Two joints of a robot have hollow reducers with cables through the middle. A fixed tube must part the cables from the grease and steady a gear. Datum: the front mounting face of the reducer's case, z forward, mm.

- Held in the reducer's fixed carrier: bore 70 from z = −111 to −90, open behind.
- The reducer's input, bore 72, spins round the tube from z = −88 to 12.5.
- The gear's ball bearing, 70 bore, sits at z = 22 to 32. It may load the tube sideways with 4.2 kN.
- A lip seal for a 70 shaft runs at z = 35 to 45.
- A plastic liner pipe, 63 outside, 1.8 thick and 157 long, goes in from the front and must not slide through.
- Cables enter from behind and flex there.
- 2,000 a year.

The carrier grips only the rear end, so the tube is a cantilever. If the bearing takes the whole 4.2 kN, 117 mm ahead of the grip, a 70 × 63 mm steel tube sees 42 MPa and bends 0.04 mm, over a third of it in shear. Aluminium would bend three times as far and open the gear's mesh, so I use C45, turned from hollow bar.

The rear 21 mm is 0.04 mm over size for a press fit, and a 110 mm collar stops it against the carrier. Ahead of that the outside is a plain 70 mm. This clears the spinning input by 1 mm and serves both the bearing and the seal. The front edge is tapered for the lip, from 70 mm at z = 43 to 66 mm at z = 47. A seal for a 70 mm shaft wants about 66 mm at the nose; at 68 mm the lip can catch and tear. The bore's front flare stops at 64 mm, so that the nose keeps a rim of 1 mm. The lip sits at the seal's rear, so it still runs on the full 70 mm.

The press fit alone does not hold the full side load. It presses at about 11 MPa, while 4.2 kN at the bearing asks about 68 MPa at the ends of so short a seat, so the tube would rock and work loose. The collar is therefore 8 mm thick and takes six M6 × 16 screws on a 94 mm circle. At the carrier's rear face the load's moment is 4.2 kN × 138 mm = 580 N m, which pulls the hardest-loaded screw with 4.1 kN. Tightened to about 9 kN, as class 8.8 allows, the screws keep the collar on its face. I ask the reducer's designer for the six M6 threads, 12 mm deep, in that face. The wide collar costs a thicker bar and more turning.

The bore is 63 mm, with a shoulder to 58 near the rear on which the liner stands. The liner's own bore is 59.4 mm, so a 61 mm shoulder would leave its cut end standing 0.8 mm inside, and a 59 mm one would not quite cover it once the shoulder's front edge is rounded to 0.5 mm. Behind the shoulder the mouth opens to 74 mm in a single 8 mm radius, because cables that flex there would chafe on the two edges of a plain cone.

The part in CadQuery (millimetres):

```python
"""Cable tube."""

import cadquery as cq

GRIP = 0.04  # on the diameter of pressed shafts and needle cups
LEAD_IN = 0.5  # on seats, and on the cut edges that a hand meets
LINER_START = -109

profile = (
    cq.Workplane("XZ")
    .moveTo(37, -119)
    .lineTo(55 - LEAD_IN, -119)
    .lineTo(55, -119 + LEAD_IN)
    .lineTo(55, -111 - LEAD_IN)
    .lineTo(55 - LEAD_IN, -111)
    .lineTo(35 + GRIP / 2, -111)
    .lineTo(35 + GRIP / 2, -90)
    .lineTo(35, -89)
    .lineTo(35, 43)
    .lineTo(33, 47)
    .lineTo(32, 47)
    .lineTo(31.5, 45)
    .lineTo(31.5, LINER_START)
    .lineTo(29.5, LINER_START)
    .tangentArcPoint((29, LINER_START - 0.5), relative=False)  # the edge of the liner's shoulder
    .lineTo(29, -111)
    .tangentArcPoint((37, -119), relative=False)  # the cables' mouth
    .close()
)
part = profile.revolve(360, (0, 0, 0), (0, 1, 0))

# M6, into the carrier's rear face
collar_screws = (
    cq.Workplane("XY", origin=(0, 0, -119))
    .polarArray(47, 0, 360, 6)
    .circle(6.6 / 2)
    .extrude(9)  # right through the collar
)

result = part.cut(collar_screws)
```
